Design the inner end of a drone's folding arm, 1,600 a year. Distances run outward from the pivot. An 8 mm pivot screw crosses a channel 28.4 mm wide, with a 1.6 mm nylon washer on each side of your part. The lower hub plate is 27 mm below.

The bracket's nose ends at 52 mm and has a 28.4 mm slot, open upward, that the arm drops into. A locking sleeve with an M42 x 1.5 thread runs on your part between 56 and 74 mm, and seats on the nose about 46 mm out. The arm is a carbon tube, 35 mm outside and 32 inside, from 75.5 mm on, with a 4.1 mm cross hole at 106.1 mm.

The rotor lifts with up to 150 N at 910 mm, on every flight. Two 4 mm leads and a 3 mm one, with plugs up to 6 mm, come from above near the pivot and continue inside the tube. Rain gets in.

The sleeve's seat and the pivot hold the arm as a couple. 150 N x 864 mm over 46 mm puts about 2.8 kN on the pivot. The neck then sees about 85 MPa beside the lead window and 80 MPa at the collar. Plain 6061 has a fatigue strength near 95 MPa, too close with notches present, so I use 7075-T6.

It is mostly round, so it is turned and threaded, then milled. The neck is 28.2 mm, to drop into the slot, with flats 25.2 mm apart for the washers. A 2 mm radius joins it to the M42 collar.

The spigot is 31.8 mm and reaches 132 mm, which gives 56.5 mm of glued length. A 4.1 mm hole takes a cross bolt. Anodising and a thin glass scrim in the 0.1 mm glue gap part it from the carbon. Without the scrim the spigot could touch the tube on one side and corrode in the wet.

Leads enter a 15 x 26 mm window on top, then a 16 mm bore that widens to 25 mm. The bore stops short of the pivot hole, and a 3 mm hole underneath drains it.

The model, in OpenSCAD:

```openscad
// Arm root.

$fn = 96;

NYLON_T = 1.6;
CHANNEL = 28.4;
PIVOT_D = 8;
ROOT_TAIL = -12;
NECK_D = 28.2;
COLLAR_X = 56;
TUBE_X = 74;
SPIGOT_END = 132;
LOCK_THREAD = 42;
LOCK_PITCH = 1.5;
SPIGOT_D = 31.8;
ROOT_BORE = 16;
SPIGOT_BORE = 25;
ROOT_BORE_X = 13;
ROOT_FILLET = 1.5;
ROOT_NECK_FILLET = 2;  // the flight moment passes from collar to neck here, just clear of the bracket's nose
DRAIN_D = 3;
ROOT_DRAIN_X = 16;
ROOT_FLATS = CHANNEL - 2 * NYLON_T;
FLATS_END = 9;
FLATS_R = 6.5;
WINDOW_X = [9, 35];
WINDOW_W = 15;
SLEEVE_END = 87;
LOCK_TURNS = 10;
CROSS_BOLT_X = SLEEVE_END + LOCK_TURNS * LOCK_PITCH + 4.1;  // its nut stops the sleeve on its thread

// Points of a quarter or other arc, from angle a to angle b.
function arc(centre, r, a, b, steps = 24) =
    [for (i = [0 : steps]) let (t = a + (b - a) * i / steps) centre + r * [cos(t), sin(t)]];

// A hole that runs down from its place.
module drilled(d, depth) {
    translate([0, 0, -depth]) cylinder(d = d, h = depth);
}

// A hole right through the part, along y.
module cross_hole(r) {
    rotate([90, 0, 0]) cylinder(r = r, h = 2 * LOCK_THREAD, center = true);
}

// Outside of the arm root as [radius, x], from the tail to the spigot's end.
root_profile = concat(
    [[NECK_D / 2 - 2.5, ROOT_TAIL], [NECK_D / 2, ROOT_TAIL + 2.5]],
    arc([NECK_D / 2 + ROOT_NECK_FILLET, COLLAR_X - ROOT_NECK_FILLET], ROOT_NECK_FILLET, 180, 90),
    [[LOCK_THREAD / 2 - 1, COLLAR_X], [LOCK_THREAD / 2, COLLAR_X + 1],
     [LOCK_THREAD / 2, TUBE_X - 1], [LOCK_THREAD / 2 - 1, TUBE_X]],
    arc([SPIGOT_D / 2 + ROOT_FILLET, TUBE_X + ROOT_FILLET], ROOT_FILLET, 270, 180),
    [[SPIGOT_D / 2, SPIGOT_END - 1], [SPIGOT_D / 2 - 0.5, SPIGOT_END]]
);

// What is milled off one side of the tail, so that a friction washer lies flat.
module root_flat() {
    linear_extrude(2 * NECK_D, center = true)
        polygon(concat(
            [[ROOT_TAIL - 20, ROOT_FLATS / 2]],
            arc([FLATS_END, ROOT_FLATS / 2 + FLATS_R], FLATS_R, -90, 0),
            [[FLATS_END + FLATS_R, 40], [ROOT_TAIL - 20, 40]]
        ));
}

point = tan(31);  // of a 118 degree drill
bore = [
    [SPIGOT_BORE / 2, SPIGOT_END],
    [SPIGOT_BORE / 2, TUBE_X],
    [ROOT_BORE / 2, TUBE_X - (SPIGOT_BORE - ROOT_BORE) / 2 * point],
    [ROOT_BORE / 2, ROOT_BORE_X],
    [0, ROOT_BORE_X - ROOT_BORE / 2 * point],
    [0, ROOT_TAIL]
];

module root() {
    difference() {
        rotate([0, 90, 0]) rotate_extrude() polygon(concat(root_profile, bore));

        root_flat();
        mirror([0, 1, 0]) root_flat();

        linear_extrude(NECK_D)
            hull()
                for (x = [WINDOW_X[0] + WINDOW_W / 2, WINDOW_X[1] - WINDOW_W / 2])
                    translate([x, 0]) circle(d = WINDOW_W);

        cross_hole(PIVOT_D / 2 + 0.015);
        translate([CROSS_BOLT_X, 0, 0]) cross_hole(2.05);
        translate([ROOT_DRAIN_X, 0, 0]) drilled(DRAIN_D, NECK_D);
    }
}

root();
```
